This plate is the lower floor of a small indoor robot's body. Two sprung axle modules carry it on silicone balls. We need 1,500 a year. Positions are from its centre, X along the robot, in mm.

- Ten balls button into 8.5 mm holes; their grooves suit a 1.5 mm plate. They sit at (±66.5, 0), (±75.5, ±18.8) and (±57.5, ±21.8).
- Eight standoffs to the deck above, M2.5 screws: (±91.5, ±18.5) and (±8, ±36.75).
- Each module has four posts, 4 mm hexagons, that pass the plate at (±84.3, ±34) and (±51.3, ±30.8). They yaw up to 2° about the module's centre, roll 2.8° and must not touch.
- Motors stand on both sides with their inner faces 84 mm apart. Their leads come up between them and the plate.
- The balls at (±66.5, 0) press down with 21 N each, and the others push back from below. Each axle adds 5.2 N upward.
- Students handle the edges.

The balls' grooves settle the thickness at 1.5 mm. In 5052-H32 that is ample. Each centre ball presses down with 21 N, and four others push back about 20 mm off the centreline. That bends the plate across with 10.5 x 20.3 = 213 N·mm, about 14 MPa on the 42 mm of metal left there.

The outline follows the moving posts. The ends are 60 mm wide, which leaves over 1.5 mm to the outer posts. A waist 52 mm wide gives the inner posts room to yaw. Between the modules the plate widens to 67 mm and still leaves about 7 mm on each side for motor leads, past the motors' straps. A tab on each side, 22 mm long, reaches out to the middle standoffs' holes.

A flat part with this many holes suits the laser, which needs no tool. Two 19 mm windows and the slots for straps and boards are cut in the same pass. Tumbling takes the edges off before black anodising.

CAD program (CadQuery, mm):

```python
"""Middle plate."""

import cadquery as cq

WHEELBASE = 133
SHEET = 1.5
AXLE_X = WHEELBASE / 2
M25_HOLE = 2.7
SIDES = (-1, 1)
END_POST, MID_POST = (91.5, 18.5), (8, 36.75)
MODULE_BALLS = [(9, 18.8), (-9, 21.8)]
BALL_HOLE = 8.5
COMPUTER = (58, 49)  # Raspberry Pi mounting holes, M2.5
SERVO_CIRCLE = 14
MIDDLE_CORNER = [(94.5, 26), (90.5, 30), (57.5, 30), (53.5, 26), (45.5, 26), (45.5, 33.5), (11, 33.5), (11, 39.8)]  # waist round the module's standoffs
MIDDLE_WINDOW, MIDDLE_WINDOW_X = 19, 32
MIDDLE_HOLES, MIDDLE_END_SLOT_X, CLUSTER_Y = [(86.5, 5.4), (49.5, 9.3)], 82.7, 9.6
MIDDLE_SLOTS = [((19.7, COMPUTER[1] / 2), 18.2, 4, 0), ((38.4, 23), 11.4, 2.7, 0), ((8.5, CLUSTER_Y), 11.3, 2.5, 0)]


def both(*points):
    """The points and their images across the X axis."""
    return [(x, s * y) for x, y in points for s in SIDES]


def quad(*points):
    """The points and their images across both axes."""
    return both(*[(s * x, y) for x, y in points for s in SIDES])


def closed(half):
    """A closed outline from its half on +Y, which runs toward -X."""
    return half + [(x, -y) for x, y in reversed(half)]


window = cq.Sketch().rect(MIDDLE_WINDOW, MIDDLE_WINDOW).vertices().fillet(3.5)

plate = (
    cq.Workplane("XY")
    .polyline(closed(MIDDLE_CORNER + [(-x, y) for x, y in reversed(MIDDLE_CORNER)]))
    .close()
    .extrude(SHEET)
    .edges("|Z")
    .fillet(2.5)
    .faces(">Z")
    .workplane()
    .pushPoints(quad(END_POST, MID_POST, *MIDDLE_HOLES, (COMPUTER[0] / 2, COMPUTER[1] / 2)))
    .hole(M25_HOLE)
    .pushPoints(quad(*[(AXLE_X + x, y) for x, y in MODULE_BALLS]) + [(s * AXLE_X, 0) for s in SIDES])
    .hole(BALL_HOLE)
    .pushPoints([(s * MIDDLE_WINDOW_X, 0) for s in SIDES])
    .placeSketch(window)
    .cutBlind(-SHEET)
)

# Slots for straps and boards
plate = plate.pushPoints(both((0, COMPUTER[1] / 2))).slot2D(17, 4).cutBlind(-SHEET)
for middle, length, width, angle in MIDDLE_SLOTS:
    plate = plate.pushPoints(quad(middle)).slot2D(length, width, angle).cutBlind(-SHEET)
plate = plate.pushPoints([(s * MIDDLE_END_SLOT_X, 0) for s in SIDES]).slot2D(6, 2.4, 90).cutBlind(-SHEET)

# Central cluster for a servo horn or an inertial sensor
plate = (
    plate.pushPoints([(0, 0)])
    .hole(2 * 3)
    .pushPoints([(SERVO_CIRCLE / 2, 0), (0, SERVO_CIRCLE / 2), (-SERVO_CIRCLE / 2, 0), (0, -SERVO_CIRCLE / 2)])
    .hole(2 * 1.55)
    .pushPoints(both((0, CLUSTER_Y)))
    .hole(2 * 1.3)
)

result = plate
```
